To reach the electronics of a floor robot, a technician takes off a side wall of its hood, one on the left and one on the right, 40 a year in all. The opening runs from 256 mm ahead of the drive axle to 256 mm behind it and starts 215 mm above the floor; the deck's underside closes it at 372 mm, level as far as 135 mm behind the axle and then falling 9° toward the tail. On both sides an ultrasonic sensor looks out through three 16 mm openings at 35 mm pitch, 150 mm behind the axle and 250 mm up, and some air must pass near the front end. Two brackets, welded to the wall's inner face 170 mm ahead of the axle and 223 mm behind it, hold it to the tray that carries the electronics, with screws from below. Two studs for the sensor and an earth tab are welded to the same face.

Both openings are alike when seen along the robot, so a flat plate can serve either side. That rules out flanges of its own, and makes one laser-cut blank with no bend. It is 1.5 mm DC01 steel, powder coated like any thin cover.

The plate is 510.4 mm long and ends 0.8 mm short of each neighbour and of the deck, so that it comes off sideways without scraping the paint. It stands 156 mm high at the front. Behind the deck's crease its top edge falls 9° with the deck, to 137 mm at the tail.

Three 16 mm holes serve the sensor. For the air, a slit 5 mm wide runs about 63 mm up from the bottom edge, 214 mm ahead of the axle, leaning 12°.

The model, in OpenSCAD:

```openscad
// Hood flank. It comes off sideways, to reach the tray. Flat, so the one piece
// serves both sides; x runs from the drive axle toward the tail, y up from the
// bottom edge, which lies 215 mm above the floor.

$fn = 96;

FLANK_Y = 256;
HOOD_Z = 215;
DECK_Z = 374;
SKIN = 1.5;
COVER_GAP = 0.8;
DECK_T = 2;
CREASE_Y = 135;
FALL = 9;
DECK_UNDER = DECK_Z - DECK_T;
// slanted air slit in the hood's flank
SLIT_Y = -214;
SLIT_W = 5;
SLIT_L = 64;
SLIT_LEAN = 12;
SONAR = [35, 16];
SONAR_Y = 150;
HOOD_SONAR_Z = 250;

// The deck's underside seen from the side, at that height, from the front to the rear.
function deck_line(reach, height) =
    let (knee = CREASE_Y - DECK_T * tan(FALL / 2))
    [[-reach, height], [knee, height], [reach, height - (reach - knee) * tan(FALL)]];

module slot(length, width) {
    hull()
        for (side = [-1, 1])
            translate([side * (length - width) / 2, 0])
                circle(d = width);
}

reach = FLANK_Y - COVER_GAP;

linear_extrude(SKIN)
    difference() {
        polygon(concat(
            deck_line(reach, DECK_UNDER - COVER_GAP - HOOD_Z),
            [[reach, 0], [-reach, 0]]
        ));

        for (i = [-1:1])
            translate([SONAR_Y + i * SONAR[0], HOOD_SONAR_Z - HOOD_Z])
                circle(d = SONAR[1]);

        translate([SLIT_Y, 0])
            rotate(90 - SLIT_LEAN)
                slot(2 * SLIT_L, SLIT_W);
    }
```
